- Stiffens a mower's 3 mm steel deck top from below, where the engine and an alternator stand on it.
- Datum: the engine's crankshaft axis, which is vertical.
- Engine, 17 kg, 3,050 r/min: a 70 mm spigot, and three M8 bolts on a 203 mm circle, one of them straight ahead.
- Alternator, 4 kg: axis 231 mm behind, sliding 24 mm either way to tighten its belt. Its 79 mm pulley hangs through the deck. Two M8 carriage bolts, put in from below 96 mm either side of its axis, slide with it; their 8.2 mm square necks must be kept from turning.
- A belt guard is screwed on from below with M6 screws, 80 and 285 mm behind, 70 mm either side.
- Room: welded ribs enclose the space. Their faces are 152 mm ahead, 315 mm behind and 115 mm to each side.
- Wet clippings below; constant vibration.
- 600 a year.

The deck top alone is too limber for a shaking engine. Adding 4 mm to its 3 mm raises the bending stiffness from 27 to 27 + 64 = 91 (thickness cubed), or 3.4 times, even if the sheets only lie on each other. The engine bolts clamp them together and add more.

The plate is 455 x 218 mm. That fills the space between the ribs but for 6 mm all round, which the weld along its edge needs. The corners have a 12 mm radius.

Its openings repeat what passes through the deck: 71 mm for the spigot, 9 mm holes for the engine, a slot 83 mm wide for the pulley, and two 9 mm slots for the alternator's bolts. Each slot allows the full 48 mm of travel.

The guard's four holes are tapped M6. Four millimetres give four turns of thread, which the deck top alone would not, and no nuts are needed above. S235 plate is laser cut, then drilled and tapped there after welding.

CAD program (CadQuery, mm):

```python
"""Engine plate. Doubles the deck under engine and alternator, between the ribs; the origin is on the crankshaft, at its underside"""

import math
import cadquery as cq

SIDES = (-1, 1)  # left, right
CLEAR = {3: 3.4, 5: 5.5, 6: 6.6, 8: 9, 10: 11, 12: 13.5}  # clearance holes, ISO 273
CRANK_X = -130
ENGINE_PLATE_T, ENGINE_PLATE_X, ENGINE_PLATE_HALF = 4, (-276, 179), 109
ENGINE_PCD, ENGINE_PILOT = 203, 70  # the vertical-shaft engine's three-bolt foot
ENGINE_BOLTS = [(ENGINE_PCD / 2 * math.cos(math.radians(a)), ENGINE_PCD / 2 * math.sin(math.radians(a))) for a in (60, 180, 300)]
ALTERNATOR_X = 101
ALTERNATOR_EAR_Y = 96
BELT_SLACK, BELT_TAKE_UP = 24, 24  # the alternator's travel forward and back
ALTERNATOR_PULLEY_D = 79
GUARD_BOLT_X = (-50, 155)
GUARD_BOLT_Y = 70
GUARD_BOLTS = [(x, s * GUARD_BOLT_Y) for x in GUARD_BOLT_X for s in SIDES]


def deck_openings():
    """What deck top and engine plate both leave open: the engine's pilot and bolts, and the slots that the alternator slides in."""
    x = ALTERNATOR_X - CRANK_X + (BELT_TAKE_UP - BELT_SLACK) / 2
    travel = BELT_TAKE_UP + BELT_SLACK
    return (
        cq.Sketch()
        .circle(ENGINE_PILOT / 2 + 0.5)
        .push(ENGINE_BOLTS)
        .circle(CLEAR[8] / 2)
        .reset()
        .push([(x, 0)])
        .slot(travel, ALTERNATOR_PULLEY_D + 4)
        .reset()
        .push([(x, s * ALTERNATOR_EAR_Y) for s in SIDES])
        .slot(travel + CLEAR[8], CLEAR[8])
        .reset()
    )


front, rear = (x - CRANK_X for x in ENGINE_PLATE_X)
plate = (
    cq.Workplane("XY")
    .center((front + rear) / 2, 0)
    .rect(rear - front, 2 * ENGINE_PLATE_HALF)
    .extrude(ENGINE_PLATE_T)
    .edges("|Z")
    .fillet(12)
    .faces(">Z")
    .workplane(origin=(0, 0, 0))
    .placeSketch(deck_openings())
    .cutThruAll()
    .faces(">Z")
    .workplane(origin=(0, 0, 0))
    .pushPoints([(x - CRANK_X, y) for x, y in GUARD_BOLTS])
    .hole(6)  # M6
)

result = plate
```
